A coil loosens cooked rice in a tub. This part is its core, and is lifted out with it for washing.

Datum: the face of the rear bush's flange, which takes the thrust; distances run forward.
- Front bush: 16 mm bore, mouth at 287 mm, shut at 299 mm.
- To come out, the core is tilted about 5° in the front bush and drawn back.
- Drive from the rear: a spindle with a hexagon 10 mm across flats and 14 mm long, behind a 3 mm nose of 9.5 mm diameter. An 8 × 3 mm magnet in this part holds it.
- Six 8 mm rods carry the coil, from 27 mm on, every 43.5 mm, each a quarter turn from the last. They are welded in.
- Torque: 5 N m, 8 N m at peak.
- Food contact, hot water.
- 200 a year.

The core has to turn in a bush and still tilt out of it. A full journal 12 mm long would jam at once. So the front end has a journal only 5 mm long, 15.75 mm in diameter, with a 2 mm lead-in, and behind it a neck 12 mm in diameter that gives the bush's mouth room.

The body is 16 mm bright 304 bar, 297 mm long, turned at the front and bored at the rear. It can be welded to the coil's rods and stands food and hot water.

The rear end has a broached hexagon socket 10.1 mm across flats, room for the spindle's nose, and a seat for the magnet at the bottom. Over the hexagon's corners 2.2 mm of wall is left; 8 N m gives about 14 MPa there.

The rods' seats are blind holes 8.1 mm wide that stop short of the axis. They place each rod for welding and keep the core in one piece.

The model, in CadQuery:

```python
"""Spiral hub. From its front end. The spindle's hexagon plugs into the rear end, where a magnet keeps it."""

import math

import cadquery as cq

LEAD_IN = 0.4
COIL_R, COIL_WIRE, COIL_PITCH, COIL_TURNS, COIL_START = 50, 8, 58, 4, 48
SPOKE_ANGLES, SPOKE_L = range(30, 360 * COIL_TURNS, 270), 44
SPIRAL_D = 16
SPIRAL_L = 297
SPIRAL_NOSE = (15.75, 5, 2)
SPIRAL_NECK = (12, 7)
SPINDLE_AF, SPINDLE_HEX, SPINDLE_NOSE, SPINDLE_MAGNET = 10, 14, (9.5, 3), (8, 3)


def hexagon(af, z0, z1):
    return cq.Workplane("XY", origin=(0, 0, z0)).polygon(6, af / math.cos(math.pi / 6)).extrude(z1 - z0)


def spoke(a):
    z = COIL_START + COIL_PITCH * a / 360
    inner = COIL_R - COIL_WIRE / 2 - 0.2 - SPOKE_L
    return (
        cq.Workplane("YZ", origin=(inner, 0, z))
        .circle(COIL_WIRE / 2 + 0.05)
        .extrude(SPOKE_L)
        .rotate((0, 0, 0), (0, 0, 1), a)
    )


SOCKET_DEPTH = SPINDLE_HEX + SPINDLE_NOSE[1]

(nose, length, lead), (neck, waist), r = SPIRAL_NOSE, SPIRAL_NECK, SPIRAL_D / 2
half = [(nose / 2 - lead, 0), (nose / 2, lead), (nose / 2, length), (neck / 2, length), (neck / 2, length + waist), (r, length + waist), (r, SPIRAL_L - LEAD_IN), (r - LEAD_IN, SPIRAL_L)]
part = (
    cq.Workplane("XZ")
    .polyline([(0, 0), *half, (0, SPIRAL_L)])
    .close()
    .revolve(360, (0, 0), (0, 1))
    .faces(">Z").workplane()
    .hole(SPINDLE_AF, SOCKET_DEPTH)
    .faces(">Z").workplane()
    .hole(SPINDLE_MAGNET[0] + 0.1, SOCKET_DEPTH + SPINDLE_MAGNET[1])
    .cut(hexagon(SPINDLE_AF + 0.1, SPIRAL_L - SPINDLE_HEX - 0.5, SPIRAL_L))
)
for a in SPOKE_ANGLES:
    part = part.cut(spoke(a))

result = part
```
